A short whip aerial must stand upright behind the left side of a robot's camera head, where walls and door frames can knock it. From the head's pivot, in millimetres left, rearward and up, the head's flat back lies at 62 rearward. It has pilot holes for two 2.9 mm tapping screws, 54 and 66 to the left and 3 up. The aerial has an M4 stud and a foot 22 across; it stands at 84 left and 87 rearward, with the foot's underside at 18 up, and is 36 tall. Expect knocks of 30 N, in all weathers. Thirty are needed a year.

The aerial needs a shelf, the head a vertical tab, and the whip a guard. One strip of 3 mm 5052-H32 gives all three with two bends, and needs only a laser and a brake.

The tab bends down against the head's back and has two 3.2 mm holes. The shelf's top lies at 18 mm, with a 4.5 mm hole for the stud. At its rear end the sheet turns up into a loop that reaches 50 mm. The aerial's tip stands 4 mm higher, so a blow from behind meets metal first, except at the very tip. A 16 mm hole lightens the loop.

A 30 N knock on the loop's top, 63 mm from the screws, gives at most 1.9 N·m. At the screw holes 17.6 mm of the tab's width remains, so the stress is about 72 MPa. Both bends have a 3 mm inside radius, and the loop's upper corners are rounded to 15 mm so that they don't catch.

The model, in build123d:

```python
"""Left aerial ear.

x is left and y rearward of the head's pivot; z = 0 is the shelf's underside, 15 above the pivot.
"""

import math
from collections import namedtuple
from build123d import *

UP = (0, 0, 1)
CLEAR = {3: 3.4, 4: 4.5, 5: 5.5, 6: 6.6}  # ISO 273, medium
Bend = namedtuple("Bend", "start end angle radius")
UPPER_BACK_Y = 62
EAR_T, EAR_Z, EAR_Y, EAR_SCREWS, AERIAL_AT, EAR_SLOT = 3, 15, 106, [(54, 3), (66, 3)], (84, 87), (60, 80)


def outline(points):
    """A face through (x, y) corners; a third number rounds that corner."""
    with BuildSketch(mode=Mode.PRIVATE) as face:
        with BuildLine():
            Polyline(*[p[:2] for p in points], close=True)
        make_face()
        for x, y, radius in (p for p in points if len(p) > 2):
            fillet(face.vertices().sort_by_distance((x, y, 0))[0], radius)
    return Sketch([f if f.normal_at().Z > 0 else -f for f in face.faces()])


def k_factor(radius, t):
    return 0.38 if radius <= t else 0.43


def allowance(angle, radius, t):
    return math.radians(abs(angle)) * (radius + k_factor(radius, t) * t)


def fold(blank, t, base, bends):
    """Folds a flat blank on the brake."""
    zones = []
    for bend in bends:
        a, b, width = Vector(*bend.start), Vector(*bend.end), allowance(bend.angle, bend.radius, t)
        side = (b - a).normalized().cross(Vector(UP)) * width / 2
        zones.append((bend, a, b, side, Face(Wire.make_polygon([a - side, b - side, b + side, a + side]))))
    panels = blank.face().cut(*[zone[-1] for zone in zones]).faces()
    under = lambda point: min(panels, key=lambda panel: panel.distance_to(point))
    solids, todo = [], [(under(Vector(*base)), Location())]
    while todo:
        panel, place = todo.pop()
        solids.append(Solid.extrude(panel, (0, 0, t)).moved(place))
        for zone in list(zones):
            bend, a, b, side, _ = zone
            for out in (side, -side):
                if panel.distance_to((a + b) / 2 - out) < 1e-4:
                    zones.remove(zone)
                    rise = Vector(0, 0, t)
                    pivot = a - out + Vector(0, 0, t + bend.radius if bend.angle > 0 else -bend.radius)
                    axis = Axis(pivot, out.cross(Vector(0, 0, bend.angle)))
                    cut_edge = Face(Wire.make_polygon([a - out, b - out, b - out + rise, a - out + rise]))
                    solids.append(Solid.revolve(cut_edge, abs(bend.angle), axis).moved(place))
                    swing = Location(pivot) * Location((0, 0, 0), axis.direction, abs(bend.angle)) * Location(-pivot - out * 2)
                    todo.append((under((a + b) / 2 + out), place * swing))
                    break
    add(solids[0].fuse(*solids[1:], tol=1e-4).clean())


def punch(points, d):
    with Locations(*points):
        Circle(d / 2, mode=Mode.SUBTRACT)


SHEET_ALLOWANCE = allowance(90, EAR_T, EAR_T)


def ear_blank(s):
    """The aerial's shelf, with a tab for the head's back and a loop that guards the whip."""
    front, rear = UPPER_BACK_Y + 2 * EAR_T, EAR_Y - EAR_T
    tab = lambda z: front - SHEET_ALLOWANCE - (EAR_Z - EAR_T - z)
    eye = lambda z: rear + SHEET_ALLOWANCE + z - EAR_Z - 2 * EAR_T
    corners = [(48, tab(-3), 4), (72, tab(-3), 4), (72, front + 3, 2), (101, front + 12, 6), (101, eye(50), 15), (67, eye(50), 15), (67, rear - 4, 3), (48, front + 12, 6)]
    with BuildSketch(mode=Mode.PRIVATE) as blank:
        add(outline([(s * x, *rest) for x, *rest in corners]))
        punch([(s * x, tab(z)) for x, z in EAR_SCREWS], 3.2)
        punch([(s * AERIAL_AT[0], AERIAL_AT[1])], CLEAR[4])
        punch([(s * AERIAL_AT[0], eye(35))], 16)
        with Locations((s * EAR_SLOT[0], EAR_SLOT[1])):
            SlotOverall(11, 4, mode=Mode.SUBTRACT)
    return blank.sketch


def ear_bends(s):
    front, rear = UPPER_BACK_Y + 2 * EAR_T - SHEET_ALLOWANCE / 2, EAR_Y - EAR_T + SHEET_ALLOWANCE / 2
    return [Bend((s * 48, front), (s * 72, front), -90, EAR_T), Bend((s * 67, rear), (s * 101, rear), 90, EAR_T)]


def ear_base(s):
    return (s * 70, 80)


s = 1

with BuildPart() as part:
    fold(ear_blank(s), EAR_T, ear_base(s), ear_bends(s))

result = part.part
```
